- Job: the vibrating top of a ukulele. It closes the body and lets its air sound.
- Datum: centre of the neck joint, x toward the tail.
- Seat: a recess 2 mm deep with a ledge 2 mm wide. Each half of its outline starts at x = 1, 22 mm off centre, heading outward. Tangent arcs follow: radius 40 through 87°, 109 through 17°, 51 through 51° the other way, 132 through 18° and 69 through 94°. A last arc joins the halves.
- The neck's key, 22 mm wide, reaches into the recess as far as x = 3.
- The fretboard is glued on as far as x = 34. Braces 6 mm wide cross below at x = 40 and 106.
- Bridge: saddle at x = 175; two 6 mm bosses pass through at x = 188, 13.3 mm either side. Below it a birch plywood plate, 2 mm thick and 120 mm wide, is glued on from x = 160 to 204 and stiffens the top.
- Load: 180 N toward the neck, 10 mm above the face.
- 20 to 90% humidity; 50,000 a year.

A top must be light and stiff, and this one must also survive damp. Solid wood would split or swell across its grain. Linden plywood, 2 mm thick to fill the recess, is steadier in both directions and still light.

It is laser-cut, so every feature is a through cut. The edge stands 0.4 mm inside the recess. This leaves room for swelling and for elastic glue, and still puts about 1.7 mm of wood on the ledge. The notch for the key has the same gap.

The braces leave 60 mm between them. A 50 mm sound hole at x = 72 fits there, with 4 mm to one brace and 6 mm to the other. The bosses get 6.2 mm holes, close enough to place the bridge and its saddle.

The outer face is varnished. The glue faces stay bare.

The part in FreeCAD (millimetres):

```python
"""Soundboard."""

from math import copysign, cos, radians, sin, tan
import FreeCAD as App
import Part
from FreeCAD import Vector

SCALE, SETBACK = 346, 2
SADDLE_X = SCALE / 2 + SETBACK
BRIDGE_SPREAD = 40
PLY_GAP = 0.4
END_FLAT = 22  # half width of the flat under the heel
BOUTS = [(41, 87), (110, 17), (50, -51), (133, 18), (70, 94)]  # radius and turn of each arc
SHELL_WALL, LIP = 3, 1
KEY_WIDE = 22
PLY = 2
SOUND_HOLE, SOUND_HOLE_X = 50, 72
BRIDGE_SCREW_X = 13
SPIGOT_HOLE = 6.2
BRIDGE_SCREWS = [(BRIDGE_SCREW_X, side * BRIDGE_SPREAD / 3) for side in (1, -1)]


def body_outline(inset=0):
    x, y, heading = inset, -END_FLAT, -90
    points = [Vector(x, y, 0)]
    for radius, turn in BOUTS:
        # two steps per arc: its middle, then its end
        chord = 2 * (radius - copysign(inset, turn)) * sin(radians(abs(turn) / 4))
        for _ in range(2):
            x += chord * cos(radians(heading + turn / 4))
            y += chord * sin(radians(heading + turn / 4))
            heading += turn / 2
            points.append(Vector(x, y, 0))

    # the tail arc crosses the centre line square
    tail = Vector(x - y * tan(radians(90 - heading) / 2), 0, 0)
    points += [tail] + [Vector(p.x, -p.y, 0) for p in reversed(points)]

    edges = [Part.LineSegment(points[-1], points[0]).toShape()]
    for i in range(0, len(points) - 1, 2):
        edges.append(Part.Arc(*points[i:i + 3]).toShape())
    return Part.Wire(edges)


notch_length = 2 * (SHELL_WALL + PLY_GAP)
notch_width = KEY_WIDE + 2 * PLY_GAP
key_notch = Part.makeBox(
    notch_length, notch_width, PLY, Vector(-notch_length / 2, -notch_width / 2, 0)
)
upright = [e for e in key_notch.Edges if abs(e.tangentAt(e.FirstParameter).z) > 0.9]
key_notch = key_notch.makeFillet(0.5, upright)

holes = [Part.makeCylinder(SOUND_HOLE / 2, PLY, Vector(SOUND_HOLE_X, 0, 0))]
for x, y in BRIDGE_SCREWS:
    holes.append(Part.makeCylinder(SPIGOT_HOLE / 2, PLY, Vector(SADDLE_X + x, y, 0)))

top = Part.Face(body_outline(LIP + PLY_GAP)).extrude(Vector(0, 0, PLY))
top = top.cut(key_notch)
for hole in holes:
    top = top.cut(hole)

result = top
Part.show(result)
```
